This is the face of an indoor telecom controller: flame-retardant (V-0), within 107 × 44.45, 50,000 a year, clipped without screws to a steel case. In mm from its lower front middle (x right, y back, z up), the case starts at y 6, with 7.6-wide slots in its roof (z 39.5–40.5, x −36.3 and 29.3, y 8.1–10.9) and floor (z 0.3–1.3, x −36.3 and 36.6, y 13.8–17.9). It frames a pane 36.6×16×1 (x/z −22.3/28.2), jack 16.4×25.4 (36.6/18.6), USB 13.8×6.4 (18.2/9.4), four 7.6 keys (z 10.4, pitch 9.6 about x −22.3) on a strip with 1.45 holes at −43.8/17.3 and −0.8/17.3, and three 3.2×1.5 lamps (x −47.1, z 20.6/25.6/30.6); it guides an 8×3.5 lock slider (right end x 51, z 36.3, 3.5 travel left) and its 3.4×10 spring (from x 27, y 4, z 35.8), and clears a 2.4-wide lever at x 49.6 and a 6×6 pivot ear (x 51–52, y/z 5.2/9.2).

A shell 106.5 x 41.5 x 6 with 2 mm walls holds all the openings in one moulding of PC-ABS V0, with 1° of draft. Two rigid hooks on top fit the roof's slots, and two snap arms below fit the floor's. Their faces slope, so they draw the panel back against the steel and take up play.

The arms are 8 mm long from the panel's rim to the barb and 1.2 thick at the rim. Bending them 0.7 mm strains them 1.5 x 1.2 x 0.7 / 8² = 2 %, which PC-ABS bears for a single assembly. Hooks and barbs need side cores in the mould.

The pane sits in a recess 1.1 deep, on a ledge 1.4 wide, with 0.1 for adhesive. Two 1.5 mm pegs take the key strip as a light press fit. The slider's slot is 11.5 long, so its ends set the 3.5 mm travel, and thin ribs beside it form the spring's pocket. The lever's slot is 2.8 wide and runs out through the lower wall.

CAD program (CadQuery, mm):

```python
"""Front panel."""

import math

import cadquery as cq

T = 1.0
CASE_W = 104
CASE_BOTTOM = 0.3
CASE_TOP = 40.5
STANDOFF_H = 4
SIDE = CASE_W / 2
FLOOR = CASE_BOTTOM + T
PANEL_W, PANEL_H, PANEL_D, PANEL_R, WALL, RIB = 106.5, 41.5, 6, 1.8, 2, 1.2
DRAFT, PLAY, STACK = 1, 0.2, 0.3  # STACK: room where a moulded size meets a bent one
WINDOW_AT, WINDOW, WINDOW_R, WINDOW_T, WINDOW_LAP = (-22.3, 28.2), (36.6, 16), 1, 1, 1.3
KEY = 7.6
KEY_R = 1.3
KEY_PITCH = 9.6
KEY_Z = 10.4
KEYS = [(WINDOW_AT[0] + (i - 1.5) * KEY_PITCH, KEY_Z) for i in range(4)]
PEG_D, PEGS = 1.5, [(WINDOW_AT[0] + side * 21.5, 17.3) for side in (-1, 1)]  # for the key strip
BOND = 0.1  # adhesive on the window's ledge
LAMP, LAMP_X, LAMP_Z, LAMP_PITCH = (3.2, 1.5), -47.1, 30.6, 5
LAMPS = [(LAMP_X, LAMP_Z - i * LAMP_PITCH) for i in range(3)]
LUG_W, HOOK_T = 7.2, 1.5
HOOK_XS, HOOK_Y, HOOK_L = (-36.3, 29.3), 8.3, 2.3
SNAP_XS, SNAP_Y, SNAP_L, SNAP_T, BARB = (-36.3, 36.6), 14, 3.6, 1.1, 0.7  # arms above the case's floor, barbs in its slots
HANDLE_X = 49.6
HANDLE_T = 2.4
SLOT_FOOT = 1.2
PIVOT = (5.2, 9.2)
EAR_R = 3
SLIDER_Z = 36.3
SLIDER_H = 3.5
SLIDER_L = 8
SLIDER_TRAVEL = 3.5
BOLT_L = 14
COIL_D = 3.4
COIL_L = 10
LATCH_RIGHT = HANDLE_X + HANDLE_T / 2 + PLAY
LATCH_LEFT = HANDLE_X - HANDLE_T / 2 - PLAY
COIL_X = LATCH_RIGHT - BOLT_L - COIL_L
COIL_Z = SLIDER_Z - 0.5
PCB_T = 1.6
BOARD_Z = CASE_BOTTOM + STANDOFF_H
BOARD_TOP = BOARD_Z + PCB_T
JACK_X = 36.6
JACK = (16.4, 27, 25.4)
JACK_Z = BOARD_TOP + JACK[2] / 2
USB_X = 18.2
USB_Z = 9.4
USB_MOUTH = (13.8, 6.4)


def front(y):
    """The plane at depth y, seen from the front."""
    return cq.Workplane("XZ", origin=(0, y, 0))


def rounded(y, points, width, height, r):
    """Rectangles with round corners, at depth y."""
    shape = cq.Sketch().rect(width, height).vertices().fillet(r)
    return front(y).pushPoints(points).placeSketch(shape)


def window(y, x0, x1, z0, z1):
    """A sharp-cornered rectangle between its limits, at depth y."""
    return front(y).center((x0 + x1) / 2, (z0 + z1) / 2).rect(x1 - x0, z1 - z0)


def lug(profile):
    """A tongue on the back of the panel, from its side view."""
    reach = 20
    tip = LUG_W / 2 - reach * math.tan(math.radians(DRAFT))
    plan = (
        cq.Workplane("XY")
        .polyline([(-LUG_W / 2, WALL), (LUG_W / 2, WALL), (tip, WALL + reach), (-tip, WALL + reach)])
        .close()
        .extrude(PANEL_H)
    )
    return cq.Workplane("YZ").polyline(profile).close().extrude(LUG_W / 2, both=True).intersect(plan)


roof, shelf = CASE_TOP - T, COIL_Z - COIL_D / 2 - PLAY
middle = [(0, PANEL_H / 2)]

panel = (
    rounded(PANEL_D, middle, PANEL_W, PANEL_H, PANEL_R)
    .extrude(PANEL_D, taper=DRAFT)
    .faces("<Y").edges().fillet(0.6)
)
cavity = (
    rounded(PANEL_D, middle, PANEL_W - 2 * WALL, PANEL_H - 2 * WALL, 0.5)
    .extrude(PANEL_D - WALL, taper=DRAFT)
    .faces("<Y").edges().fillet(0.3)
)
panel = panel.cut(cavity)

# the slider spring's pocket
for rib in (
    window(WALL, COIL_X - RIB, COIL_X, shelf - RIB, PANEL_H - 1),
    window(WALL, COIL_X - RIB, COIL_X + COIL_L - SLIDER_TRAVEL - PLAY, shelf - RIB, shelf),
):
    panel = panel.union(rib.extrude(WALL - PANEL_D, taper=DRAFT / 2))

panel = panel.union(front(WALL).pushPoints(PEGS).circle(PEG_D / 2).extrude(-2.5))

# room for the tray's ear; the wall beside it keeps the pivot pin in
flare = (PANEL_D - WALL) * math.tan(math.radians(DRAFT / 2))
ear_room = rounded(
    PANEL_D,
    [((LATCH_RIGHT - 1 + SIDE + PLAY) / 2, PIVOT[1])],
    SIDE + PLAY - LATCH_RIGHT + 1 + 2 * flare,
    2 * (EAR_R + STACK + flare),
    0.3 + flare,
).extrude(PANEL_D - WALL, taper=DRAFT / 2)
panel = panel.cut(ear_room)

# rigid hooks: the cover's slots drop over them and wedge the panel tight
hook = lug([(WALL, roof - HOOK_T - 0.1), (HOOK_Y + HOOK_L, roof - HOOK_T), (HOOK_Y + HOOK_L, CASE_TOP),
            (HOOK_Y, CASE_TOP), (HOOK_Y - PLAY, roof), (WALL, roof)])
for x in HOOK_XS:
    panel = panel.union(hook.translate((x, 0, 0)))

# snap arms, whose barbs wedge likewise
snap = lug([(WALL, FLOOR), (SNAP_Y - PLAY, FLOOR + 0.1), (SNAP_Y, FLOOR - BARB), (SNAP_Y + 1, FLOOR - BARB),
            (SNAP_Y + SNAP_L, FLOOR + STACK), (SNAP_Y + SNAP_L, FLOOR + STACK + 0.5),
            (SNAP_Y, FLOOR + SNAP_T), (WALL, FLOOR + SNAP_T + 0.2)])
for x in SNAP_XS:
    panel = panel.union(snap.translate((x, 0, 0)))

panel = panel.cut(
    rounded(0, [WINDOW_AT], WINDOW[0] + PLAY, WINDOW[1] + PLAY, WINDOW_R)
    .extrude(-WINDOW_T - BOND, taper=DRAFT)
)

for opening in (
    rounded(WALL, [WINDOW_AT], WINDOW[0] - 2 * WINDOW_LAP, WINDOW[1] - 2 * WINDOW_LAP, 0.5),
    rounded(WALL, KEYS, KEY + 2 * STACK, KEY + 2 * STACK, KEY_R + STACK),
    front(WALL).pushPoints(LAMPS).slot2D(LAMP[0] + PLAY, LAMP[1] + PLAY),
    rounded(WALL, [(USB_X, USB_Z)], USB_MOUTH[0] + 2 * STACK, USB_MOUTH[1] + 5 * PLAY, 0.5),
    rounded(WALL, [(JACK_X, JACK_Z)], JACK[0] + 2 * STACK, JACK[2] + 5 * PLAY, 0.3),
    window(WALL, LATCH_RIGHT - SLIDER_L - SLIDER_TRAVEL, LATCH_RIGHT,
           SLIDER_Z - SLIDER_H / 2 - PLAY, SLIDER_Z + SLIDER_H / 2 + PLAY),
    window(WALL, LATCH_LEFT, LATCH_RIGHT, SLOT_FOOT, SLIDER_Z),
):
    panel = panel.cut(opening.extrude(WALL, taper=DRAFT))

# the handle's heel swings through the lower wall
panel = panel.cut(
    cq.Workplane("XY", origin=(HANDLE_X, WALL, 0))
    .box(LATCH_RIGHT - LATCH_LEFT, PANEL_D, WALL + 1, centered=(True, False, False))
)

result = panel
```
